Two of these slide in opposite directions in a robot gripper, each carrying a finger; 80 a year.

Datum: the pinion's axis and the floor of the slideway; lengths count from the fingers' meeting plane, outward positive.
- Pinion: 18 teeth, module 1, 10 mm wide.
- Slideway in hard-anodised aluminium, greased: 12.1 mm wide and deep, 98 mm long, centre line 14 mm from the axis.
- A 3 mm cover closes it. Its slot, 9.4 mm wide, lies 15.5 mm from the axis and runs from −3 to +45 mm; its outer end stops the opened finger.
- The finger's foot stands above the cover without rubbing on it, on two M4 screws at 7.5 and 15.5 mm when shut. They reach 8 mm into your part.

Stroke is 25 mm. The finger pushes with up to 133 N, 62 mm above its foot.

The finger's push tries to tip the slide, so length counts. The way's 98 mm less 25 mm of stroke leaves 73; a body 65 mm long keeps 4 mm free at each end. It is 12 x 12 mm, 0.1 mm under the way.

A tongue, 9 mm wide and 22 mm long, passes the cover's slot. It stands 3.6 mm high, so the finger's foot clears the cover, and when opened its end meets the slot's end at +45 mm. Two blind M4 threads, 9.5 mm deep, take the screws.

Fourteen module 1 gaps cover the whole stroke. At 133 N on 10 mm of width a tooth sees about 133 / (10 × 0.45) = 30 MPa.

C45 suits both teeth and threads. The body is milled from bar, the teeth are cut afterwards, then it is tumbled and blackened.

CAD program (CadQuery, mm):

```python
"""Rack. Drawn in the shut position; its tongue passes the cover and carries the finger."""

import math
import cadquery as cq

PITCH = {2: 0.4, 2.5: 0.45, 3: 0.5, 4: 0.7, 5: 0.8, 6: 1, 8: 1.25, 10: 1.5, 16: 2}  # ISO 261
COVER_T = 3
PINION_TEETH, RACK, RACK_TONGUE = 18, (12, 65, 12), 22  # module 1
FINGER_OPEN = 15
RACK_X = PINION_TEETH / 2 - 1 + RACK[0] / 2
FINGER_SCREW_Y = (7.5, 15.5)
BASED = (True, True, False)


def tapped(size, depth):
    """The drill of a blind tapped hole, with its mouth at the origin and pointing down."""
    pitch = PITCH[size]
    d = round(size - pitch, 2)
    drill_depth = depth + 3 * pitch
    return (
        cq.Workplane("XZ")
        .polyline([
            (0, 0.2),
            (size / 2, 0.2),
            (size / 2, -depth),
            (d / 2, -depth),
            (d / 2, -drill_depth),
            (0, -drill_depth - 0.3 * d),
        ])
        .close()
        .revolve(360, (0, 0, 0), (0, 1, 0))
    )


RACK_GAPS = [k * math.pi - FINGER_OPEN for k in range(-6, 8)]

pitch_x, end = PINION_TEETH / 2, RACK_TONGUE - 2
half = lambda x: math.pi / 4 + 0.025 + (pitch_x - x) * math.tan(math.radians(20))

rack = cq.Workplane("XY", origin=(RACK_X, end - RACK[1] / 2, 0)).box(*RACK, centered=BASED)
tongue = cq.Workplane("XY", origin=(RACK_X + 1.5, end - RACK_TONGUE / 2, RACK[2])).box(
    RACK[0] - 3, RACK_TONGUE, COVER_T + 0.6, centered=BASED
)
rack = rack.union(tongue)

gap = (
    cq.Workplane("XY")
    .polyline([
        (x, side * half(x))
        for x, side in ((pitch_x - 1.1, -1), (pitch_x + 1.25, -1), (pitch_x + 1.25, 1), (pitch_x - 1.1, 1))
    ])
    .close()
    .extrude(RACK[2])
)
for y in RACK_GAPS:
    rack = rack.cut(gap.translate((0, y, 0)))

drill = tapped(4, 9.5)
for y in FINGER_SCREW_Y:
    rack = rack.cut(drill.translate((RACK_X + 1.5, y, RACK[2] + COVER_T + 0.6)))

result = rack
```
